Lab staff lift the rotor off a mini centrifuge by hand to wash it, and drop it back without looking. The hub on the motor shaft must centre, drive and hold it at 6,600 rpm.

Heights in mm from the top of the brass core's collar:
- Core: a knurled, grooved stub, 6 across and 5 high, bore 3.18. The shaft ends at 2.3.
- Rotor bore: a cone of 10 degrees to the axis, radius 9.0 at height 2.7 and 7.5 at 11.1, then a straight throat up to 12.1. Above it, radius 9.3 is free.
- Rotor keys: six, evenly spaced, 2.4 wide, radius 11.2 to 14.5. Their points start at 2.2, with flanks 40 degrees to the axis. They stand out from the sleeve round the bore, 11.2 in radius, and the rotor's floor is above them at 8.0.
- Below: a cover with a hole, its lip 12.6 in radius and 3.5 down. Drips must miss it.
- Stall torque 36 N mm; cleaned with ethanol; 30,000 a year.

Clips that bend at every wash need a springy, slippery plastic, so the hub is acetal, injection moulded round the brass core. It is closed on top, and its 28.4 mm flange throws drips clear of the cover's lip.

A ring with the rotor's own 10 degree taper centres it without play. Outside the ring stand eight teeth on a 30 degree pitch, with gaps of 2.7 mm for the 2.4 mm keys. Their points match the keys' 40 degrees, so the rotor turns itself into place.

Two upright clips, 6 mm wide and 1.25 mm thick, hold it down. The throat bends them by 0.9 mm in passing, a strain of 1.5 × 1.25 × 0.9 / 10.7² ≈ 1.5%. Seated, they stay bent by 0.45 mm, and the 45 degree undersides of their barbs draw the rotor on to the cone yet yield to a firm pull. Ring and teeth are left open beside the clips, so that slides can form the barbs. How far the clips relax with time is to be tested.

The part in build123d (millimetres):

```python
"""Hub. The top of the core's collar, from which the brief measures heights, is at z = 71.2."""

import math
from build123d import *

DRAFT = 1
FINE_DRAFT = 0.6
UP = (Align.CENTER, Align.CENTER, Align.MIN)
MOTOR_Z = 57.5
SHAFT_L = 16
INSERT_Z, COLLAR_D, COLLAR_L, STUB_D, STUB_L, INSERT_BORE, INSERT_GROOVE = 65.5, 11.5, 5.7, 6, 5, 3.18, (1.5, 0.4)
SET_SCREW_D = 3
SET_SCREW_H = 3.5
FLANGE_R, FLANGE_Z, FLANGE_TOP = 14.2, INSERT_Z + COLLAR_L, 72.6  # throws drips clear of the cover's hole
THROAT_R = 7.5
THROAT_Z = 83.3
THROAT_L = 1
SEAT_ANGLE = 10
CLIP_X = 5.9
CLIP_T = 1.25
CLIP_W = 6
CLIP_Z = FLANGE_TOP + 0.45
CLIP_TOP = 86.4
BARB, BARB_PRESS = 0.9, 0.45  # how far the rotor bends a clip in passing, and when seated
TEETH, TOOTH_R, TOOTH_T, TOOTH_Z, TOOTH_POINT, RIB_T, KEY_PLAY = 12, 11.7, 2, 76, 40, 2.4, 0.3


def insert_form():
    """A collar for the set screw, and a knurled stub that the hub is moulded round."""
    wide, deep = INSERT_GROOVE
    with BuildPart() as form:
        Cylinder(COLLAR_D / 2, COLLAR_L, align=UP)
        Cylinder(STUB_D / 2 - deep, COLLAR_L + wide, align=UP)
        with Locations((0, 0, COLLAR_L + wide)):
            Cylinder(STUB_D / 2, STUB_L - wide, align=UP)
    return form.part


def make_insert():
    with BuildPart() as insert:
        add(insert_form())
        Hole(INSERT_BORE / 2)
        with Locations(Location((0, 0, SET_SCREW_H), (-90, 0, 0))):
            Cylinder(SET_SCREW_D / 2, COLLAR_D, align=UP, mode=Mode.SUBTRACT)
    return insert.part


def seat_r(z):
    """The radius of the cone that centres the rotor, at a height."""
    return THROAT_R + (THROAT_Z - THROAT_L - z) * math.tan(math.radians(SEAT_ANGLE))


def clip_way(half):
    """A drafted band along x, which the hub's upright rings leave free for the clips."""
    with BuildPart() as band:
        with BuildSketch(Plane.XY.offset(FLANGE_Z)):
            Rectangle(2 * FLANGE_R, 2 * half)
        extrude(amount=12, taper=-DRAFT)
    return band.part


inner, outer, root = CLIP_X - CLIP_T / 2, CLIP_X + CLIP_T / 2, FLANGE_TOP - 0.1
crest, crest_z, post_z = THROAT_R + BARB, THROAT_Z + BARB - BARB_PRESS, FLANGE_Z + STUB_L + 1.5
with BuildPart() as clip:  # drawn unbent; its 45 degree underside draws the rotor down on the cone, and yields to a firm pull
    with BuildSketch(Plane.XZ):
        Polygon((5, crest_z - crest + 5), (crest, crest_z), (crest, crest_z + 0.3), (outer - 0.3, CLIP_TOP), (5, CLIP_TOP), align=None)
    revolve(axis=Axis((BARB_PRESS, 0, 0), (0, 0, 1)))
    split(bisect_by=Plane.YZ.offset(CLIP_X))
    with BuildSketch(Plane.XZ):
        Polygon((inner - 0.55, root), (outer + 0.55, root), (outer, CLIP_Z), (outer, CLIP_TOP - 0.8), (outer - 0.4, CLIP_TOP),
                (inner + 0.12, CLIP_TOP), (inner, CLIP_Z), align=None)
    extrude(amount=CLIP_W / 2, both=True)
    with BuildSketch(Plane.YZ):
        with Locations((0, root)):
            Trapezoid(CLIP_W, 16, 90 - FINE_DRAFT, align=(Align.CENTER, Align.MIN))
    extrude(amount=10, mode=Mode.INTERSECT)
with BuildPart() as seat:  # centres and carries the rotor
    with BuildSketch(Plane.XZ):
        Polygon((6.6, root), (seat_r(root), root), (seat_r(80), 80), (THROAT_R, 81), (6.75, 81), align=None)
    revolve(axis=Axis.Z)
    add(clip_way(CLIP_W / 2 + 1.2), mode=Mode.SUBTRACT)
with BuildPart() as gap:
    with BuildSketch(Plane.YZ):
        half, flare = (RIB_T + KEY_PLAY) / 2, 3 * math.tan(math.radians(TOOTH_POINT))
        Polygon((0, root), (half - 0.05, root), (half, TOOTH_Z), (half + flare, TOOTH_Z + 3), (0, TOOTH_Z + 3), align=None)
        mirror(about=Plane.YZ)
    extrude(amount=FLANGE_R)
with BuildPart() as teeth:  # pointed, so that the rotor's keys find a gap from any angle
    with BuildSketch(Plane.XZ.shift_origin((TOOTH_R, 0, 0))):
        Polygon((0, root), (TOOTH_T, root), (TOOTH_T - 0.1, TOOTH_Z + 2.8), (TOOTH_T / 2, TOOTH_Z + 2.8), (0.1, TOOTH_Z), align=None)
    revolve(axis=Axis.Z)
    add(clip_way(6.2), mode=Mode.SUBTRACT)
    with PolarLocations(0, TEETH):
        add(gap.part, mode=Mode.SUBTRACT)
with BuildPart() as hub:  # closed over the insert, and resting on the shaft's end
    with BuildSketch(Plane.XZ):
        Polygon((0, FLANGE_Z), (FLANGE_R - 0.1, FLANGE_Z), (FLANGE_R, FLANGE_TOP), (4.2, FLANGE_TOP + 0.2), (4.1, post_z - 0.8), (3.3, post_z),
                (0, post_z), align=None)
    revolve(axis=Axis.Z)
    add([seat.part, teeth.part])
    with PolarLocations(0, 2):
        add(clip.part)
    with Locations((0, 0, INSERT_Z)):
        add(make_insert(), mode=Mode.SUBTRACT)
    with Locations((0, 0, MOTOR_Z)):
        Cylinder(INSERT_BORE / 2, SHAFT_L, align=UP, mode=Mode.SUBTRACT)

result = hub.part
```
